A cylinder's eye swings through about 27 degrees on a fixed 40 mm pin and must not slide off its free end. Design what holds it.

From the eye's outer face, going in: a round recess, 71 mm in diameter and 6.2 mm deep, with the 62 mm bearing bore in its floor. The pin's end face lies 6 mm deep and has two M6 threads, 20 mm apart about its centre. The pin doesn't turn; the eye does.

Sideways load is at most 1 kN, from the cylinder's weight in a hard stop. Nothing should stand out beyond the eye. Dust and splashes reach this place. Quantity: 300 a year.

A plain disc does it, laser-cut from 6 mm S355 plate and screwed to the pin, since the pin is the part that stands still.

At 70 mm across it laps the recess's floor by 4 mm all round the 62 mm bore, so the eye can't pass it. It also covers the bearing against dirt. Its rim keeps 0.5 mm from the recess, and its underside 0.2 mm from the floor, so the eye swings without rubbing.

Six millimetres fills the depth down to the pin and ends level with the eye. The eye pushes the plate away from the pin, so only the two screws hold it. With all of the 1 kN on one side of the rim, the plate bends across their countersinks, where 70 - 2 x 13.6 = 43 mm of its width is left, with 1000 x 35 / (43 x 6) = 136 MPa. S355 yields at 355 MPa, so it needs no better steel. The two holes are countersunk for flat-headed M6 screws, which keeps the outside smooth.

The part in CadQuery (millimetres):

```python
"""Rear keeper. z = 0 is its underside, which lies on the pin's end face; z rises toward the eye's outer face."""

import cadquery as cq

CLEARANCE = {3: 3.4, 4: 4.5, 5: 5.5, 6: 6.6, 8: 9, 10: 11, 12: 13.5, 16: 17.5}
KEEPER_D, KEEPER_T, KEEPER_SCREWS = 70, 6, 20  # diameter, thickness and screw pitch of this keeper
SIZE = 6  # screw thread

keeper = (
    cq.Workplane("XY")
    .circle(KEEPER_D / 2)
    .extrude(KEEPER_T)
    .faces(">Z")
    .workplane(origin=(0, 0, KEEPER_T))
    .pushPoints([(-KEEPER_SCREWS / 2, 0), (KEEPER_SCREWS / 2, 0)])
    .cskHole(CLEARANCE[SIZE], 2.24 * SIZE + 0.2, 90)
)

result = keeper
```
